The upper housing of our optical comparator is cast in polyurethane and stands on steel rails. At four places an M5 screw goes down through the steel foot of a strut, then through the housing's floor, into a tapped hole in the rail. The resin would creep under the screw's steady pressure and the joint would work loose.

Design a part that surrounds the screw and takes its force from the strut's foot straight to the rail. These two faces are parallel and 11.21 mm apart. The resin between them narrows at the rail to a pad 16 mm wide and 24 mm long, with the screw in its middle; the hole in the pad will be made to suit your part. Each screw is tightened to 4 N m, which is about 4 kN of clamping force.

It lives in indoor air, slightly warmed by lamps. With four in each machine, we need 800 a year.

A plain steel sleeve does this job. It is 11.21 mm long, the full distance from rail to foot, so steel meets steel and the resin carries none of the clamping force.

The bore is 5.5 mm, which lets the M5 screw pass freely. With an outside of 10 mm the end faces have π / 4 × (10² - 5.5²) = 55 mm². The screw's 4 kN then gives 73 MPa, which neither the sleeve nor the mild steel on either side of it will mind. A hole of 10.2 mm in the pad leaves 0.1 mm all round for epoxy, and still 2.9 mm of resin on each side of the 16 mm width.

I make it from drawn bar of 10 mm in free-cutting steel. The outside needs no turning: the bar is faced, drilled and parted off, which suits 800 small pieces a year. Zinc plating keeps rust away.

The part in build123d (millimetres):

```python
"""Housing sleeve. Takes a screw's load from the strut's foot to the rail, past the resin"""

from build123d import *

ON_FLOOR = (Align.CENTER, Align.CENTER, Align.MIN)
THIN = 1.21
CLEARANCE = {3: 3.4, 4: 4.5, 5: 5.5, 6: 6.6, 8: 9}
COVER_TOP = 368
ANGLE_TOP = COVER_TOP - THIN
HOOD_BOTTOM = 370
HOOD_FLOOR = 8
INSERT_D = 10
INSERT_L = HOOD_BOTTOM + HOOD_FLOOR - ANGLE_TOP

with BuildPart() as sleeve:
    Cylinder(INSERT_D / 2, INSERT_L, align=ON_FLOOR)
    Hole(CLEARANCE[5] / 2)

result = sleeve.part
```
